- Red lens over a marker lamp at the left rear corner of a sweeper's body.
- Datum: the lamp's axis, which points left, where it meets the body's outer skin.
- Lamp: 15.9 mm across and 18 mm long, pushed in from inside through a 22 mm hole in the panel. Its front stands 8.8 mm outside the datum.
- Skin: nearly flat ahead of the axis. About 12 mm behind it, the body turns inward by 44 degrees over a rounded corner of 22 mm radius.
- The lens is bonded on from outside. The corner's roundness varies from panel to panel.
- Room: 20 mm outward.
- The lamp is 1 W. Sun, rain, washing.
- 100 a year for this side.

The lens needs clear red plastic and a back that fits one particular corner. At 100 a year it is printed from red PETG filament, which lets the light through and needs no paint.

It is a tapered block, about 52 x 100 mm overall and 38 x 76 mm at the face, 12 mm proud of the skin. The slanted sides help branches to slide off.

A 16.4 mm blind bore takes the lamp and stops 9 mm out, so 3 mm of red stand in front of it. Bores printed from filament come out 0.1 to 0.3 mm small, which leaves the lamp 0.2 to 0.4 mm of play. A 16 mm bore would come out at 15.7 to 15.9 mm, and the lamp would jam. Silicone fills the play and holds the lamp.

The back is cut to the panel's shape. From 8 mm ahead of the axis forward it follows the skin with 0.1 mm for glue. Over the rounded corner it stands 1 mm off, because a close fit there would rock on a panel with a fuller corner. The adhesive fills that gap. Behind the corner a short lip stands free of the body.

CAD program (build123d, mm):

```python
"""Left tail lens. Printed in clear red.

Drawn in its place on the sweeper: X forward, Y left, Z up, from the floor under the rear axle.
The brief's datum, where the lamp's axis meets the skin, is at (-342, 502.4, 690).
"""

import math
from functools import cache
from build123d import *

WALL, BLEND = 4, 22
SIDE_AXIS, SIDE_R, SIDE_Y = 220, 7500, 532  # the flank is a barrel about an upright axis
SIDE_LINE = [(SIDE_Y, 150), (SIDE_Y, 620, 3000), (455, 1360)]
SHOULDER_AXIS, SHOULDER_R = 100, 6000
SHOULDER_LINE = [(620, 830), (620, 840), (366, 1360)]
PILLAR = [(1262, 430, 150, 0), (1260, 422, 700, 1200), (1142, 382, 1076, 30), (860, 295, 1302, 0)]  # seam of flank and nose: x, y, z, radius
PILLAR_SLANT = -0.7
CORNER = [(-318, 478, 150, 0), (-385, 470, 690, 300), (-380, 424, 1130, 30), (-318, 338, 1320, 0)]  # seam of flank and tail
CORNER_SLANT = 0.9


def outline(corners, inset=0.0):
    """A face in XY through corners (u, v) or (u, v, radius), moved in all round by inset."""
    points, ends = [Vector(c[0], c[1]) for c in corners], []
    way = math.copysign(1, sum(points[k - 1].cross(p).Z for k, p in enumerate(points)))
    for k, (p, c) in enumerate(zip(points, corners)):
        a, b = (p - points[k - 1]).normalized(), (points[(k + 1) % len(points)] - p).normalized()
        turn = math.atan2(a.cross(b).Z, a.dot(b))
        na, nb = (Vector(-v.Y, v.X) * way for v in (a, b))
        p = p + (na + nb) * (inset / (1 + na.dot(nb)))
        radius = c[2] - inset * math.copysign(1, turn * way) if len(c) > 2 and c[2] else 0
        reach = max(radius, 0) * math.tan(abs(turn) / 2)
        ends.append((p - a * reach, a, p + b * reach))
    edges = []
    for k, (start, heading, end) in enumerate(ends):
        if (start - ends[k - 1][2]).length > 1e-6:
            edges.append(Edge.make_line(ends[k - 1][2], start))
        if (end - start).length > 1e-6:
            edges.append(Edge.make_tangent_arc(start, heading, end))
    face = Face(Wire(edges))
    return face if face.normal_at().Z > 0 else -face


def barrel(line, t, centre, heading, arc, back):
    """What lies t inside a line of (distance along heading, z, radius), swung by arc about an upright axis at centre."""
    way = Vector(1, 0).rotate(Axis.Z, heading)
    start = way.rotate(Axis.Z, -arc / 2)
    corners = [(c[0] - way.dot(Vector(centre)), *c[1:]) for c in [*line, (back, line[-1][1]), (back, line[0][1])]]
    plane = Plane(origin=centre, x_dir=start, z_dir=start.cross(Vector(0, 0, 1)))
    return Solid.revolve(plane * outline(corners, t), arc, Axis(centre, (0, 0, 1)))


def drawn(line, t, way, reach=1200):
    """What lies t inside a closed line of (x, y, z, radius), drawn out both ways along a slanted direction."""
    plane = Plane(origin=(0, 0, 0), z_dir=way)
    corners = [(*tuple(plane.to_local_coords(Vector(c[:3])))[:2], c[3]) for c in line]
    return Solid.extrude(plane.offset(-reach) * outline(corners, t), plane.z_dir * 2 * reach)


def block(x0, x1, y0, y1, z0, z1):
    return Solid.make_box(x1 - x0, y1 - y0, z1 - z0, Plane((x0, y0, z0)))


def blended(body, t, way, radius=BLEND):
    """Rounds the creases that face along way, t under the skin; a negative radius fills valleys."""
    def sharp(edge):
        normals = [face.normal_at(edge @ 0.5) for face in body.faces() if any(edge.is_same(e) for e in face.edges())]
        return len(normals) == 2 and min(n.dot(Vector(way)) for n in normals) > 0.04 and 15 < normals[0].get_angle(normals[1]) < 75

    return body.fillet(abs(radius - t), body.edges().filter_by(sharp)) if t < WALL + 1 else body


@cache
def side_body(t=0):
    """The left side, t under its skin: barrel, shoulder, and the facets of pillar and rear corner."""
    front = drawn([*PILLAR, (-900, 295, 1365, 0), (-900, 430, 150, 0)], t, (PILLAR_SLANT, 1, 0))
    rear = drawn([*CORNER, (1900, 338, 1400, 0), (1900, 478, 150, 0)], t, (CORNER_SLANT, 1, 0), 1800)
    body = barrel(SIDE_LINE, t, (SIDE_AXIS, SIDE_Y - SIDE_R), 90, 20, 280)
    shoulder = barrel([(620, 140), *SHOULDER_LINE[1:]], t, (SHOULDER_AXIS, 480 - SHOULDER_R), 90, 28, 270)
    return blended((body & shoulder & front & rear).solid(), t, (0, 1, 0))


TAIL_LAMP_Z = 690


def disc(u, v, d):
    return Pos(u, v) * Face(Wire.make_circle(d / 2))


def pad(u, v, wide, high, radius=0):
    return outline([(u + i * wide / 2, v + j * high / 2, radius) for i, j in ((-1, -1), (1, -1), (1, 1), (-1, 1))])


X, Y, Z = Vector(1, 0, 0), Vector(0, 1, 0), Vector(0, 0, 1)
BOND = 0.1  # glue line; a bead of methacrylate takes up the scatter of the formed panels


def at(point, way=Z, across=None):
    """A place whose Z points along way."""
    way = Vector(way).normalized()
    return Plane(origin=point, z_dir=way, x_dir=across or (X if abs(way.X) < 0.9 else Z).cross(way).cross(way) * -1).location


def on_skin(body, point, way, depth=0):
    """The place where a line from inside leaves a body, with Z square to the skin."""
    spot, normal = max(body(depth).find_intersection_points(Axis(point, way)), key=lambda hit: hit[0].dot(way))
    return at(spot, normal)


TAIL_LAMP = on_skin(side_body, (-342, 0, TAIL_LAMP_Z), Y).position


def plate(face, plane, start, end, mode=Mode.ADD):
    """Extrudes a sketch from start to end along the plane's normal."""
    extrude(plane.offset(start) * face, end - start, dir=plane.z_dir, mode=mode)


def rod(d, start, end, u=0, v=0, plane=Plane.XY, mode=Mode.ADD):
    plate(disc(u, v, d), plane, start, end, mode)


with BuildPart() as part:
    level = Plane(at(TAIL_LAMP, Y))
    loft([level.offset(-14) * pad(-8, 0, 56, 100, 10), level.offset(12) * pad(-6, 0, 38, 76, 10)], ruled=True)
    add(side_body(-BOND), mode=Mode.SUBTRACT)
    add(side_body(-1) & block(-368, -334, 400, 560, 600, 800), mode=Mode.SUBTRACT)
    rod(16.4, -15, 9, plane=level, mode=Mode.SUBTRACT)  # for the 15.9 lamp: printed bores come out 0.1 to 0.3 small

result = part.part
```
